Each end of our grinder's table needs a wing that covers the saddle's ways and takes the piston rod's thrust: 400 a year. Measure out from the table's end face (340 wide), up from its underside, and from its middle.
- Ways: they reach 461 out at full stroke and must stay covered against coolant and grit. The bay allows 600.
- Rod: a 16 stud, 25 below, with 30 mm buffers that grip faces at 370 and 390 out. The table is lowered onto it. Thrust is 2.8 kN, at worst 9 MPa x 942 mm² = 8.5 kN, both ways.
- Cylinder: within 60 of the middle, up to 5 high, reaching 354 out.
- Above: a drip tray at 121, out to 271. In front: the lip of a fixed cover 177 from the middle, 92 up, and switches 193 from the middle.
- Left wing: a rack underneath, one M6 screw 269 out, 140 forward.
- Right wing: an M8 thread for a transport strap, in its front, 8 out, 57 up.

The wing is both a cover and a bracket, and at 400 a year a sand casting in GJL-300 does both in one piece. It is a box open below, 474 long, with walls of 8. Inside it reaches 466, past the ways' 461. At 117 high it clears the tray by 4.

The lug hangs from the roof, 20 thick. Its slot, 17 wide, opens downward so that the table can be lowered over the rod.

A rib of 12 ties the lug to the flange. The rod pulls 22 below it: 8500 x 22/(56 x 20²/6) = 50 MPa. Without the rib the lever would be 134, giving 190 MPa and bending the thin roof. The rib stays above the cylinder and drops only at the lug.

The flange is 16 thick, notched over the cylinder, and held by four M10 screws on milled bosses. Rack pad and strap thread lie on opposite sides, so one casting, turned round, fits both ends. Four roof holes, sheltered by the tray, hold it for milling.

CAD program (CadQuery, mm):

```python
"""Table wing."""

import math
import cadquery as cq

CLEARANCE = {6: 6.6, 10: 11}  # ISO 273 medium

TABLE_X = 60
SADDLE_Z, TABLE_Z = 700, 893
TROUGH_HALF = 58
PINION_X = -445
RACK_M = 2
RACK_Y = (-150, -130)
LOCK_THREAD = 8
TABLE_HALF = 572
TABLE_SIDE = 170
WING_L, WING_H, WING_WALL, WING_LUG = 474, 117, 8, (370, 390)
WING_RIB, WING_RIB_Z, WING_HAUNCH = 12, (40, 15), 18  # a rib takes the rod's thrust from the lug to the flange: its lower edge clears the cylinder, and drops at the lug
WING_LOCK_HOLE, WING_LOCK_DEPTH = (8, -TABLE_SIDE, 57), 16
WING_CLAMP_HOLES, WING_CLAMP_D = [(x, y) for x in (100, 230) for y in (-60, 60)], CLEARANCE[6]  # under the tray; the wing is screwed down by them for milling
WING_FLANGE, WING_SEAT, WING_SEAT_D = 16, 18, 22  # the screws' heads bear on milled bosses inside the flange
WING_SCREWS = [(y, z) for y in (-105, 105) for z in (30, 88)]
RACK_SCREW_D, RACK_SCREW_L, RACK_SCREW_GRIP = 6, 16, 5
RACK_PAD_X = -(PINION_X - TABLE_X + (-54 + 0.5) * math.pi * RACK_M) - TABLE_HALF
RACK_PAD_Y, RACK_PAD_HALF, RACK_PAD_H = (128, TABLE_SIDE - WING_WALL / 2), 12, 24  # in the wing
CYLINDER_Z = 168


def wing_casting():
    inner, rod_z = TABLE_SIDE - WING_WALL, SADDLE_Z + CYLINDER_Z - TABLE_Z
    boss, lug, (heel, knee) = WING_SEAT - WING_FLANGE, WING_LUG[0], WING_RIB_Z
    lug_width = WING_LUG[1] - lug
    Box, Nearest = cq.selectors.BoxSelector, cq.selectors.NearestToPointSelector

    wing = (
        cq.Workplane("XZ", origin=(0, TABLE_SIDE, 0))
        .polyline([(0, 0), (WING_L, 0), (WING_L, WING_H - 30), (WING_L - 75, WING_H), (0, WING_H)])
        .close()
        .extrude(2 * TABLE_SIDE)
        .edges(Nearest((WING_L, 0, WING_H - 30)))
        .fillet(4)
        .edges(Nearest((WING_L - 75, 0, WING_H)))
        .fillet(20)
    )
    room = (
        cq.Workplane("XZ", origin=(0, inner, 0))
        .polyline([
            (WING_FLANGE, -10),
            (WING_L - WING_WALL, -10),
            (WING_L - WING_WALL, WING_H - 36),
            (WING_L - 77, WING_H - WING_WALL),
            (WING_FLANGE, WING_H - WING_WALL),
        ])
        .close()
        .extrude(2 * inner)
        .edges("|Y and (<X or >X)")
        .fillet(6)
        .edges(Nearest((WING_L - 77, 0, WING_H - WING_WALL)))
        .fillet(12)
        .faces("<Y or >Y")
        .edges()
        .fillet(4)
    )
    wing = wing.cut(room)
    wing = wing.cut(cq.Workplane("XY").box(WING_FLANGE, 2 * (TROUGH_HALF + 2), 25, centered=(False, True, False)))

    seat = cq.Solid.makeCone(WING_SEAT_D / 2 + boss, WING_SEAT_D / 2, boss)
    wing = wing.union(cq.Workplane("YZ", origin=(WING_FLANGE, 0, 0)).pushPoints(WING_SCREWS).eachpoint(seat, True))

    # lug for the piston rod
    rod_lug = (
        cq.Workplane("YZ", origin=(lug, 0, 0))
        .polyline([(-22, rod_z - 18), (22, rod_z - 18), (45, WING_H - 4), (-45, WING_H - 4)])
        .close()
        .extrude(lug_width)
        .edges("|X and <Z")
        .fillet(4)
    )
    ceiling = WING_H - WING_WALL
    wing = wing.union(rod_lug).edges(Box((lug - 1, -46, ceiling - 1), (WING_LUG[1] + 1, 46, ceiling + 1))).fillet(4)

    rib = (
        cq.Workplane("XZ", origin=(0, WING_RIB / 2, 0))
        .polyline([
            (lug + 4, knee - WING_HAUNCH - 4),
            (lug + 4, WING_H - 4),
            (WING_FLANGE / 2, WING_H - 4),
            (WING_FLANGE / 2, heel),
            (lug - WING_HAUNCH, knee),
        ])
        .close()
        .extrude(WING_RIB)
        .edges(Nearest((lug - WING_HAUNCH, 0, knee)))
        .fillet(30)
    )
    # the fillets run on from the flange and the lug along the ceiling
    side = WING_RIB / 2 + 1
    at_flange = Box((WING_FLANGE - 1, -side, 30), (WING_FLANGE + 1, side, ceiling + 1))
    at_lug = Box((lug - 1, -side, -10), (lug + 1, side, ceiling + 1))
    wing = wing.union(rib).edges(at_flange + at_lug).fillet(3)

    wing = wing.cut(
        cq.Workplane("YZ", origin=(lug, 0, rod_z + (8.5 - 30) / 2)).slot2D(30 + 8.5, 17, 90).extrude(lug_width)
    )

    # pad for the rack
    pad = (
        cq.Workplane("XY", origin=(RACK_PAD_X, sum(RACK_PAD_Y) / 2, 0))
        .rect(2 * RACK_PAD_HALF, RACK_PAD_Y[1] - RACK_PAD_Y[0])
        .extrude(RACK_PAD_H)
        .edges("|Z and <Y")
        .fillet(4)
    )
    reach = RACK_PAD_HALF + 1
    return (
        wing.union(pad)
        .edges(Box((RACK_PAD_X - reach, inner - 0.1, 1), (RACK_PAD_X + reach, inner + 0.1, RACK_PAD_H + 1)))
        .fillet(3)
    )


lock_hole = cq.Workplane("XZ", origin=WING_LOCK_HOLE).circle(LOCK_THREAD / 2).extrude(-WING_LOCK_DEPTH)
clamp_holes = (
    cq.Workplane("XY", origin=(0, 0, WING_H))
    .pushPoints(WING_CLAMP_HOLES)
    .circle(WING_CLAMP_D / 2)
    .extrude(-WING_WALL)
)
rack_hole = (
    cq.Workplane("XY", origin=(RACK_PAD_X, -sum(RACK_Y) / 2, 0))
    .circle(RACK_SCREW_D / 2)
    .extrude(RACK_SCREW_L + RACK_SCREW_D / 2 - RACK_SCREW_GRIP)
)
flange_holes = cq.Workplane("YZ").pushPoints(WING_SCREWS).circle(CLEARANCE[10] / 2).extrude(WING_SEAT)

result = wing_casting().cut(lock_hole).cut(clamp_holes).cut(rack_hole).cut(flange_holes)
```
